Datum: the centre of a 30 mm steel ball on the end of a tow cable.

- Holds the ball to the tow tube of an underwater body. The ball's 20 mm sleeve points forward and swings 12°, or 14° under overload.
- Tow tube, behind the datum: M38 × 1.5 male thread from 16 to 34 mm, 35.5 mm relief to 43 mm, then a 40 mm shoulder. An open slot for the cable's core, 8 mm wide, runs along its bottom through thread and relief.
- Plastic seat ahead of the ball: 35.9 mm across, from 4 to 12 mm. A cup of the same diameter reaches back to the tube.
- Polyurethane ring that stops the swing: 38 mm across, 15 to 30 mm ahead.
- Fairing bore around it all: 45 mm.
- Fitting may not twist ball or cable. It must not work loose.
- 1 kN forward, or at 60° through a point on the axis 130 mm ahead. The ball must stay captive if the seat fails.
- Seawater; six a year. The body's zinc anode guards the nut through the tube, so the two must touch metal to metal.

Since ball and cable must stand still, this is a union nut: round inside, and the only piece that turns. It is turned from 6061 and anodised, like the tube it joins. The threads and the faces that meet at the shoulder stay bare, so that the zinc anode guards the nut too.

A 3 mm web carries the plastic seat. Its throat is 28.2 mm: smaller than the ball, yet just wider than the 28.1 mm that the sleeve sweeps at 14°. Ahead of the web a 38.1 mm bore takes the polyurethane ring and its adhesive.

The outside is 44 mm, which leaves 0.5 mm all round in the fairing. The weakest section is the 38.5 mm relief before the thread. There the slanting pull gives 866 N × 149 mm = 129 N m, and over 3,460 mm³ that is 37 MPa.

Two milled flats, 41 mm apart, take a spanner. Two M4 set screws bear in the tube's relief, so they lock at any angle and don't mark the thread. Should one come over the tube's slot, it is left flush, and the other, 120° away, locks alone.

The part in build123d (millimetres):

```python
"""Ball nut. A union nut, round inside: it turns on alone, while cup, ball, cable and core stand still. Its throat is smaller than the ball, should the seat fail.
Two set screws lock it in the tube's wide relief, at whatever angle it seats."""

from build123d import *

BALL_SEAT_D = 36
BALL_SEAT_TO = 12
BUFFER_D = 38
GLUE_PLAY = 0.1
TOW_FACE = 16
TOW_THREAD = 38
TOW_THREAD_L = 18
TOW_RELIEF = 9
LOCK_ANGLES = (45, 165)
NUT_D, NUT_NOSE, NUT_WEB, NUT_THROAT, NUT_RELIEF, NUT_RELIEF_D = 44, 30, 3, 28.2, 3, 38.5
NUT_AF, NUT_FLAT_L, NUT_FLAT_CORNER = 41, 30, 7
EDGE_BREAK = 0.5
UP = (Align.CENTER, Align.CENTER, Align.MIN)
OUTWARD = Rot(0, 90, 0)


def turned(angle):
    return Rot(0, 0, angle)


def radial(radius, angle, z):
    """A place on a round face, its z pointing outward."""
    return turned(angle) * Pos(radius, 0, z) * OUTWARD


def round_bar(d, start, end, mode=Mode.ADD):
    with Locations((0, 0, min(start, end))):
        Cylinder(d / 2, abs(end - start), align=UP, mode=mode)


def holes(places, d, depth, above=0):
    """Holes that run down each place's z."""
    with Locations(*places):
        round_bar(d, above, -depth, Mode.SUBTRACT)


def rims(part, *zs):
    """The outer edges of the faces that lie square to z at these heights."""
    return [edge for face in part.faces().filter_by(Plane.XY) if any(abs(face.center().Z - z) < 1e-4 for z in zs) for edge in face.outer_wire().edges()]


TOW_SHOULDER = TOW_FACE + TOW_THREAD_L + TOW_RELIEF
BUFFER_FROM = BALL_SEAT_TO + NUT_WEB
NUT_LOCKS = [radial(NUT_D / 2, angle, TOW_SHOULDER - TOW_RELIEF / 2) for angle in LOCK_ANGLES]

with BuildPart() as nut:
    round_bar(NUT_D, -NUT_NOSE, TOW_SHOULDER)
    chamfer(rims(nut.part, -NUT_NOSE), EDGE_BREAK)
    for d, start, end in ((BUFFER_D + GLUE_PLAY, -NUT_NOSE, -BUFFER_FROM), (NUT_THROAT, -BUFFER_FROM, -BALL_SEAT_TO), (BALL_SEAT_D, -BALL_SEAT_TO, TOW_FACE),
                          (NUT_RELIEF_D, TOW_FACE, TOW_FACE + NUT_RELIEF), (TOW_THREAD, TOW_FACE + NUT_RELIEF, TOW_SHOULDER)):
        round_bar(d, start, end, Mode.SUBTRACT)
    chamfer(nut.faces().sort_by(Axis.Z)[0].inner_wires()[0].edges(), EDGE_BREAK)
    with BuildSketch(Plane.XZ):
        with Locations(*[(side * (NUT_AF + NUT_FLAT_L) / 2, 0) for side in (-1, 1)]):
            RectangleRounded(NUT_FLAT_L, NUT_FLAT_L, NUT_FLAT_CORNER)
    extrude(amount=NUT_D / 2, both=True, mode=Mode.SUBTRACT)
    holes(NUT_LOCKS, 4, NUT_D / 4)

result = nut.part
```
